One side of a robot's elbow has the drive. The other turns on a ball bearing, and all cables to the forearm pass through its middle. This part joins the upper arm's side plate to that bearing. Heights count from the floor of the seat in the plate's outer face, negative inward.

- Side plate: 8 mm thick under the seat, bore 84 mm, seat 108 mm across and 2 mm deep, four M4 threads on a 96 circle at 45°.
- Bearing: 80 × 100 × 10 mm, held by its outer ring in the elbow housing between −9 and −19.
- Clear way for the cables: at least 65 mm, with no sharp edges.
- Load: 27 kg of forearm and payload at up to 3 g, about 800 N across the axis.
- Motion: 280° of swing at 300°/s.
- 3,000 a year.

The bearing leaves little room: its bore is 80 mm and the cables want 65. I make the bore 72, with a 4 mm wall under the inner ring. In that wall I prefer steel to aluminium, since it expands with the ring and keeps the press fit. The load is small, 800 / (80 × 10) = 1 MPa on the seat.

C45 is turned in two chuckings. The seat is 80.01 mm, a light press. Next to it the neck steps up to 84 mm and ends at −8.5, half a millimetre short of the ring, so the flange seats on the plate without pushing the bearing sideways. The same neck centres the hub in the plate's bore.

A flange 106 mm across and 4 thick lies in the plate's seat, with four 4.5 mm holes. The bore is chamfered by 1 mm at both ends for the cables' sake, and the hub is blackened against rust.

The model, in CadQuery:

```python
"""Elbow hub."""

import cadquery as cq

PLAY, WIDE_PLAY = 0.04, 0.12  # comes off every pilot; the second off those over 100
BEARING_GRIP = 0.01  # comes off the bore for an outer ring, and goes on the seat for an inner one
LEAD_IN = 0.5
CLEARANCE = {3: 3.4, 4: 4.5, 5: 5.5, 6: 6.6, 8: 9, 10: 11, 16: 18}


class Hub:
    """The hollow journal on the side of a joint that has no reducer. Its flange lies on z = 0."""

    def __init__(self, bearing, neck, reach, bore, flange, circle, m):
        self.bearing = bearing  # bore, outside, width
        self.neck = neck
        self.reach = reach
        self.bore = bore
        self.flange = flange
        self.circle = circle
        self.m = m


HUB_FLANGE = 4
ELBOW_HUB = Hub((80, 100, 10), 84, 9, 72, 106, 96, 4)  # bearing 6816


def pilot_radius(d):
    return (d - (WIDE_PLAY if d > 100 else PLAY)) / 2


def hub_profile(hub):
    c, seat, neck, bore = LEAD_IN, (hub.bearing[0] + BEARING_GRIP) / 2, pilot_radius(hub.neck), hub.bore / 2
    end = -hub.reach - hub.bearing[2]
    return [(bore + 1, HUB_FLANGE), (hub.flange / 2 - c, HUB_FLANGE), (hub.flange / 2, HUB_FLANGE - c), (hub.flange / 2, 0), (neck, 0),
            (neck, 2 * c - hub.reach), (neck - c, c - hub.reach), (seat, c - hub.reach), (seat, end + c), (seat - c, end),
            (bore + 1, end), (bore, end + 1), (bore, HUB_FLANGE - 1)]


profile = hub_profile(ELBOW_HUB)

result = (
    cq.Workplane("XZ")
    .polyline(profile)
    .close()
    .revolve(360, (0, 0), (0, 1))
    .faces(">Z")
    .workplane(origin=(0, 0, 0))
    .polarArray(ELBOW_HUB.circle / 2, 45, 360, 4)
    .hole(CLEARANCE[ELBOW_HUB.m])
)
```
